A control surface on a small flying wing has to swing 20° up and down along a swept line 365 mm long, without play. This part joins it to the wing and closes the gap between them against leaking air.

- Wing side: a 4 mm wide ledge, from 1 to 5 mm ahead of the hinge line, with the upper skin bonded over it.
- Moving side: a slot 0.7 mm high and 356.4 mm long, open toward the wing, with its floor 7.7 mm behind the hinge line.
- The upper skin ends 0.5 mm ahead of the hinge line; the moving surface starts 0.6 mm behind it.
- Load: the control rod can pull with 92 N when its servo stalls at full travel.
- Outdoors, in sun and light rain, moving all through each flight.
- 300 a year, two to an aircraft.

Pins and eyes would have play and leave a gap. A continuous strip of woven fabric, bonded on both sides, bends without play and seals the line but for the last 5 mm at each end.

The strip is 0.5 mm thick, which leaves 0.2 mm for adhesive in the slot. It is 12.5 mm wide: 5 mm ahead of the hinge line, which covers the wing's ledge, and 7.5 mm behind it, nearly all inside the moving surface. At about 355 mm long, it stops 0.5 mm short of each end of the slot.

Only the 1.1 mm between the skin's edge and the moving surface is free to flex, which keeps the hinge line in place. Even at stall the load averages 92/355 = 0.26 N per millimetre, small for cloth and bond.

The laser cuts the strip to size in one pass. Flex life is still to be tested.

CAD program (build123d, mm):

```python
"""Hinge tape."""

import math
from bisect import bisect
from functools import cache
from build123d import *

UP, DOWN = 1, -1
TIP_X = 1025
REFLEX, REFLEX_X = 0.5, (160, 280)  # the section's tail is swept up, from nothing to all between these stations
SEAM_Y, TAIL_Y = 145, 812
EDGE = 0.6  # half the trailing edge
RIB_DEPTH = 1.1
WING = (  # x, leading edge, trailing edge, height above and below the chord
    (0, 120, 745, 34, 24), (60, 190, 716, 33, 23), (90, 232, 704, 31, 21), (130, 280, 695, 28, 18), (180, 318, 688, 25, 15.5),
    (245, 353, 684, 23, 14), (300, 359, 682, 22, 13.5), (360, 349, 678, 22, 13.5), (430, 343, 675, 22, 13.5), (510, 367, 683, 21, 13),
    (690, 439, 708, 17.5, 11), (870, 521, 734, 14, 9), (940, 560, 743, 12, 7.8), (985, 604, 748, 9.2, 6.2), (1010, 652, 750, 6.2, 4.5),
    (1019, 684, 751, 4, 3.1), (TIP_X, 722, 751, 1.6, 1.5))
POD = (  # y, half width, height above and below the chord
    (40, 62, 36, 52), (106, 72, 45, 58), (SEAM_Y, 77, 51, 61), (240, 85, 60, 64), (322, 86, 63, 63), (415, 83, 64, 59), (508, 77, 61, 53),
    (590, 69, 57, 46), (672, 59, 51, 39), (740, 48, 45, 33), (TAIL_Y, 33, 36, 26), (890, 20, 27, 19))
SHOULDER = {UP: 2.5, DOWN: 3.2}  # fullness of the pod's section
BLEND = 1100  # fillet between pod and wing, in mm2 of squared height
PLY = 3
STUB_RIB_X = 150
RIB_X = (350, 450, 510, 598, 700, 785, 872, 950)
HINGE = ((RIB_X[2] + PLY / 2, 620), (RIB_X[6] - PLY / 2, 688))
TAPE_T = 0.5
TAPE_FORE = 5
TAPE_AFT = 7.5


@cache
def slopes(rows):
    """Slopes at the rows of the natural cubic spline through each column."""
    steps = [b[0] - a[0] for a, b in zip(rows, rows[1:])]
    left, right = [0, *(1 / h for h in steps)], [*(1 / h for h in steps), 0]
    columns = []
    for values in list(zip(*rows))[1:]:
        rise = [0, *(3 * (b - a) / h ** 2 for a, b, h in zip(values, values[1:], steps)), 0]
        found = [0.0] * (len(rows) + 1)
        for _ in range(40):
            for k in range(len(rows)):
                found[k] = (rise[k] + rise[k + 1] - left[k] * found[k - 1] - right[k] * found[k + 1]) / (2 * (left[k] + right[k]))
        columns.append(found)
    return list(zip(*columns))


@cache
def row(rows, s):
    """The table's values at s."""
    k = min(max(bisect(rows, (s,)) - 1, 0), len(rows) - 2)
    h = rows[k + 1][0] - rows[k][0]
    t = (s - rows[k][0]) / h
    return [(1 + 2 * t) * (1 - t) ** 2 * a + t * (1 - t) ** 2 * h * p + t * t * (3 - 2 * t) * b + t * t * (t - 1) * h * q
            for a, b, p, q in zip(rows[k][1:], rows[k + 1][1:], *slopes(rows)[k:k + 2])]


def square(x, y, side):
    """The squared height of the skin, negative outside the plan: a reflexed aerofoil that is filleted into the pod."""
    x = abs(x)
    nose, tail, above, below = row(WING, x)
    u = (y - nose) / (tail - nose)
    v = min(max(u, 0), 1)
    crest = 3.09 * above * (1 - 0.55 * v)
    ramp = min(max((x - REFLEX_X[0]) / (REFLEX_X[1] - REFLEX_X[0]), 0), 1)
    reflex = 1 - side * REFLEX * ramp ** 2 * (3 - 2 * ramp) * v ** 2
    wing = u * ((crest * reflex * (1 - v)) ** 2 + EDGE ** 2) if u < 1 else EDGE ** 2 - 1.5 * (y - tail) ** 2 - 0.3 * (y - tail)
    wing_ratio = (2.6 * below / crest) ** 2
    if x > STUB_RIB_X:
        return wing if side == UP else wing * wing_ratio
    half, top, bottom = row(POD, y)
    q = x / half + 1e-7
    pod = top ** 2 * (1 - q ** SHOULDER[UP] - max((SEAM_Y - 10 - y) / 70, (y - TAIL_Y + 6) / 50, 0) ** 3)
    pod_ratio = (bottom / top) ** 2 * (1 - q ** SHOULDER[DOWN]) / (1 - q ** SHOULDER[UP])
    reach = BLEND + max(wing, 0)
    near = max(1 - abs(pod - wing) / reach, 0)
    share = 1 - near ** 2 / 2 if pod > wing else near ** 2 / 2
    upper = max(pod, wing) + reach / 6 * near ** 3
    return upper if side == UP else upper * (share * pod_ratio + (1 - share) * wing_ratio)


def height(x, y, side=UP):
    return math.sqrt(max(square(x, y, side), 0))


def lean(x, y, side):
    """The skin's outward normal, not scaled."""
    d = 0.01
    return Vector((square(x - d, y, side) - square(x + d, y, side)) / (2 * d), (square(x, y - d, side) - square(x, y + d, side)) / (2 * d), 2 * height(x, y, side))


def under(x, y, side, depth):
    """The height of the face that lies depth under the skin, or over it if depth is negative."""
    n = lean(x, y, side)
    run = depth / (math.hypot(n.X, n.Y) or 1)
    turns = [k * math.pi / 24 for k in range(12)]
    return (min if depth > 0 else max)(height(x + n.X * run * math.sin(a), y + n.Y * run * math.sin(a), side) - depth * math.cos(a) for a in turns)


HINGE_ENDS = [Vector(x, y, round(under(x, y, UP, RIB_DEPTH + 0.1) - TAPE_T / 2, 2)) for x, y in HINGE]
HINGE_L = (HINGE_ENDS[1] - HINGE_ENDS[0]).length

with BuildPart() as part:
    with BuildSketch():
        with Locations((HINGE_L / 2, (TAPE_AFT - TAPE_FORE) / 2)):
            Rectangle(HINGE_L - 10, TAPE_AFT + TAPE_FORE)
    extrude(amount=TAPE_T / 2, both=True)

result = part.part
```
